- Closes one side of a drone's electronics bay, between two horizontal frame plates.
- The plates are 2 mm thick. Spacers hold them 40 mm apart, and these must keep setting the distance.
- Each plate has four slots, 16.25 x 1.75 mm, at 50 and 100 mm either side of the wall's middle.
- Inboard, the spacers' nearest surface is 1.7 mm from the slots' centre line; outboard, the plates end 2.8 mm from it.
- At both ends a hinge block crosses at 45°. They leave 292 mm clear, measured 0.75 mm inboard of the slots' centre line.
- Rain and dust, IP65; seams may be filled with sealant.
- It carries no load of its own.
- Three per aircraft, 300 a year.

With no load to carry, the wall only has to fill a frame and find its own place. A flat 6061-T6 sheet of 1.5 mm does that. It fits the 1.75 mm slots and stays clear of the spacers by 0.95 mm.

Four tabs, 16 mm wide, stand out on each long edge and drop into the slots, so no screws or brackets are needed. Their corners are cut back by 0.8 mm to lead them in when the top plate comes down over all the walls at once.

The body is 39.6 mm high in a 40 mm gap, so the plates rest on the spacers and never on the wall; sealant fills the rest. Over the tabs it measures 43.6 mm, 0.4 mm less than over the plates. The wall stands on the lower plate, so its lower tabs end flush with that plate's outer face and its upper tabs 0.4 mm below the other's.

At 291 mm long it leaves about half a millimetre at each hinge block for sealant. It is laser-cut and anodised.

The model, in build123d:

```python
"""Wall."""

from build123d import *

PLATE_T = 2
BAY_H = 40
WALL_L = 291
WALL_T = 1.5
TAB_W = 16
TAB_AT = (-100, -50, 50, 100)
TAB_LEAD = 0.8
WALL_PLAY = 0.4


def wall_outline():
    with BuildSketch() as flat:
        Rectangle(WALL_L, BAY_H - WALL_PLAY)
        with Locations(*[(x, 0) for x in TAB_AT]):
            Rectangle(TAB_W, BAY_H + 2 * PLATE_T - WALL_PLAY)
        chamfer([v for v in flat.vertices() if abs(v.Y) > BAY_H / 2], TAB_LEAD)
    return flat.sketch


with BuildPart() as wall:
    extrude(wall_outline(), amount=WALL_T)

result = wall.part
```
